- In a dry slip coupling, this part passes the springs' force evenly to a friction lining and turns with the hub.
- The lining is a loose ring, 70 mm outside, 40.3 mm inside.
- On the other side a disc spring bears with its outer rim, 71 mm in diameter. Set force 2130 N; 5140 N if the nut is driven too far.
- The hub's sleeve is 35 mm in diameter with two flats 32 mm apart. The part must slide along it as the lining wears.
- Torque through this face: 24 N m at breakaway, half of the coupling's 48.
- Runs dry, at under 8 rpm. 300 a year.

The spring's rim sets the diameter: 74 mm leaves 1.5 mm round it and covers the whole lining. Because the spring presses near the lining's edge, the plate must be stiff enough to spread the force inwards, so I start from 5 mm C45 sheet.

The laser cuts the outline and a bore that copies the sleeve and its flats with 0.3 mm of play, enough to slide freely. At 24 N m the flats' corners, 14.2 mm apart, each take 24 000 / 14.2 = 1.7 kN. That is one reason for C45 and not mild steel.

Both faces are then ground by 0.2 mm, to 4.6 mm. A laser-cut sheet isn't flat enough for an even friction face. The plate needs no keyway or screws, since the flats do all the driving.

The model, in CadQuery:

```python
"""Pressure plate."""

import cadquery as cq

HUB_SLEEVE = 35
HUB_FLATS = 32
GROUND = 0.2  # off each face
LINING_D = 70
PRESSURE_PLATE = 5 - 2 * GROUND
PLATE_D, SLEEVE_PLAY = 74, 0.3


def sleeve_bore():
    """Slides on the hub's sleeve and turns with its flats."""
    flats = cq.Workplane("XY").rect(HUB_FLATS + SLEEVE_PLAY, LINING_D).extrude(PRESSURE_PLATE)
    return (
        cq.Workplane("XY")
        .circle((HUB_SLEEVE + SLEEVE_PLAY) / 2)
        .extrude(PRESSURE_PLATE)
        .intersect(flats)
    )


result = (
    cq.Workplane("XY")
    .circle(PLATE_D / 2)
    .extrude(PRESSURE_PLATE)
    .cut(sleeve_bore())
)
```
